- Carries the bearing of the input hub at the back of a planetary gearbox, and centres the gearbox on its adapter.
- Datum: the face that meets the adapter, z = 0; the gear housing meets the other face at z = 7.5. Both neighbours are about 60 mm across.
- Adapter bore: 40 mm. Gear housing bore: 46 mm, 2.2 mm deep.
- Bearing 20 x 32 x 7, from z = 1.3 to 8.3, held both ways. The sun gear hangs on it and must run true to the gear housing.
- Turning parts: a 34 mm collar up to z = -2, a 22.7 mm snap ring on the hub from z = 0.1 to 1.3, a 23 mm hub shoulder from z = 8.3 to 9.3, a 41 mm carrier from z = 9.8.
- Four M3 screws pass through on a 52 mm circle at 0°, 90°, 180° and 270°.
- Motor torque 3.82 N m; up to 90 °C. Make 5,000 a year.

The sun's mesh depends on the bearing seat being true to the gear housing's register. I therefore turn the seat and both spigots in one chucking, from 6061 tube, and hold their axes within 0.025 mm.

The front spigot is 45.99 mm, a close fit because it centres the gears. It is 1.8 mm high, so it doesn't bottom in the 2.2 mm bore. The rear one, 39.97 mm and 1.5 mm high, only centres the adapter and may be looser. Both ends stay 0.5 mm clear of the turning collar and carrier.

The bearing is longer than the space between the outer faces allows with its retainers, so its seat runs on into both spigots. In front it meets a 1 mm lip with a 29 mm bore, wide of the hub's 23 mm shoulder. Behind, a groove takes a snap ring without lugs, which keeps out of the way of the turning parts. Four 3.4 mm holes pass the screws.

The part in build123d (millimetres):

```python
"""Rear ring."""

from math import cos, hypot, radians, sin
from build123d import *

SLIP = 0.03
SEAT = 0.01
EDGE = 0.3
CLEARANCE = {2.5: 2.9, 3: 3.4, 4: 4.5}
INPUT_BEARING = (20, 32, 7)
BORE_RING = (33, 1.5, 2.3, 0)
CLIP_PLAY = 0.1
GAP = 5.5
ADAPTER_L = 18
BODY_D = 60
REAR_RING_L = 7.5
BOLT_PCD = 52
REAR_RING_X = GAP + ADAPTER_L
GEAR_HOUSING_X = REAR_RING_X + REAR_RING_L
ADAPTER_BORE = 40
GEAR_REGISTER = 46
REAR_SPIGOT, FRONT_SPIGOT, INPUT_LIP, INPUT_LIP_D = 1.5, 1.8, 1, 29
INPUT_BEARING_X = GEAR_HOUSING_X + FRONT_SPIGOT - INPUT_LIP - INPUT_BEARING[2]


def polar(r, angle):
    return r * cos(radians(angle)), r * sin(radians(angle))


def circle_of(pcd, first, count=4):
    return [polar(pcd / 2, first + k * 360 / count) for k in range(count)]


def chamfered(outline):
    """(diameter, z) points of an outline whose corners may name a chamfer as a third number."""
    points = []
    for k, (d, z, *size) in enumerate(outline):
        if not size:
            points.append((d, z))
            continue
        for d2, z2, *_ in (outline[k - 1], outline[k + 1]):
            share = size[0] / hypot((d2 - d) / 2, z2 - z)
            points.append((d + (d2 - d) * share, z + (z2 - z) * share))
    return points


def half_section(outside, inside=()):
    """The sketch to revolve about z. Both outlines run with rising z; without an inside the piece is solid."""
    inside = list(inside) or [(0, outside[0][1]), (0, outside[-1][1])]
    loop = [*outside, *inside[::-1]]
    points = chamfered([loop[-1][:2], *loop, loop[0][:2]])[1:-1]
    return Plane.XZ * Face(Wire.make_polygon([(d / 2, z) for d, z in points]))


def groove(d, groove_d, start, width):
    return [(d, start), (groove_d, start), (groove_d, start + width), (d, start + width)]


def bore_groove(clip, end):
    return clip[0], end - clip[1] - CLIP_PLAY, clip[1] + CLIP_PLAY


GEAR_SCREWS = circle_of(BOLT_PCD, 0)
REAR_RING_TOP = REAR_RING_L + FRONT_SPIGOT
INPUT_CLIP_GROOVE = bore_groove(BORE_RING, INPUT_BEARING_X - REAR_RING_X)
REAR_RING_OUTSIDE = [(ADAPTER_BORE - SLIP, -REAR_SPIGOT, EDGE), (ADAPTER_BORE - SLIP, 0), (BODY_D, 0, 0.2), (BODY_D, REAR_RING_L, 0.2), (GEAR_REGISTER - SEAT, REAR_RING_L), (GEAR_REGISTER - SEAT, REAR_RING_TOP, EDGE)]


def rear_ring_inside(grooved=True):
    seat = INPUT_BEARING[1]
    return [(seat, -REAR_SPIGOT, EDGE), *(groove(seat, *INPUT_CLIP_GROOVE) if grooved else []), (seat, REAR_RING_TOP - INPUT_LIP), (INPUT_LIP_D, REAR_RING_TOP - INPUT_LIP), (INPUT_LIP_D, REAR_RING_TOP)]


with BuildPart() as ring:
    revolve(half_section(REAR_RING_OUTSIDE, rear_ring_inside()), Axis.Z)
    with Locations(*GEAR_SCREWS):
        Hole(CLEARANCE[3] / 2)

result = ring.part
```
